This plate joins the tilting half of a glass lifter's head to the spindle on which the pane turns.

Datum: the spindle's axis, x to the right, y up.
- Spindle: collar of 46 mm, 10 mm long, welded in from both sides.
- Two upright cheeks, 10 mm thick, are welded on the front with their middles at x = ±34. The left foot runs from y = -38 to 38, the right from -38 to 54.
- A latch screws in at (0, -66) with an M18 x 1 thread, 8 mm long plus a 2 mm relief.
- A 4 mm hexagon key must pass at (±48, 0) to screws behind.
- Load: a flat 350 kg pane, 50 mm off centre, pulls up to 3.8 kN on one cheek. An upright 300 kg pane puts 600 N m into the right one, pulling its upper end off the plate.
- Everything stays inside a 176 mm circle.
- Outdoors; 200 a year.

The plate has to be stiff close to the collar and reach out only where something is attached. I start from a disc of 116 mm and add two tongues, rather than cut a full 176 mm disc.

The lower tongue has a 17 mm radius round the latch, which leaves 8 mm of steel outside the M18 thread. The upper right one, 30 mm wide and centred on the cheek, carries the foot out to y = 54, where the pull is greatest. Corners of 6 mm blend both into the disc.

S355 plate of 10 mm matches the collar's length and the latch's nose. With a flat pane a cheek pulls 11 mm outside the collar: 3.8 kN x 11 mm over a 76 mm foot is about 33 MPa. Two 6 mm holes pass the key.

The outline is laser-cut. The latch's thread is cut after welding, so that heat cannot shift it.

The part in CadQuery (millimetres):

```python
"""Head flange."""

import math
import cadquery as cq

M18_FINE = (18, 1, 17)
WELD_GAP = 0.2  # play of a piece that is set in a hole for welding
DISC_SCREW_AT = 48
INDEX_AT = 66
CHEEK_PLAY = 0.5
FLANGE_D, FLANGE_T, FLANGE_LUG_R, FLANGE_KEY_HOLE = 116, 10, 17, 6
FLANGE_LOBE_R, FLANGE_LOBE_AT = 15, 50  # under the right cheek, which brings in the moment of an upright pane
SPINDLE_COLLAR_D = 46
ARM_BUSH = (16, 18, 17, 24, 1)
SLEEVE_L = 55
CHEEK_T = FLANGE_T
CHEEK_GAP = SLEEVE_L + 2 * (ARM_BUSH[4] + CHEEK_PLAY)
CHEEK_OUT = CHEEK_GAP / 2 + CHEEK_T

outline = (
    cq.Workplane("XY")
    .circle(FLANGE_D / 2)
    .extrude(FLANGE_T)
    .pushPoints([(0, -INDEX_AT / 2)])
    .slot2D(INDEX_AT + 2 * FLANGE_LUG_R, 2 * FLANGE_LUG_R, 90)
    .extrude(FLANGE_T)
    .pushPoints([(CHEEK_OUT - CHEEK_T / 2, FLANGE_LOBE_AT / 2)])
    .slot2D(FLANGE_LOBE_AT + 2 * FLANGE_LOBE_R, 2 * FLANGE_LOBE_R, 90)
    .extrude(FLANGE_T)
    .edges("|Z")
    .filter(lambda e: abs(e.Center().y) > 1 and abs(math.hypot(e.Center().x, e.Center().y) - FLANGE_D / 2) < 0.01)
    .fillet(6)
)

flange = (
    outline.faces(">Z")
    .workplane(origin=(0, 0, 0))
    .hole(SPINDLE_COLLAR_D + WELD_GAP)
    .pushPoints([(0, -INDEX_AT)])
    .hole(M18_FINE[0])
    .pushPoints([(-DISC_SCREW_AT, 0), (DISC_SCREW_AT, 0)])
    .hole(FLANGE_KEY_HOLE)  # a key reaches the screws of the index disc
)

result = flange
```
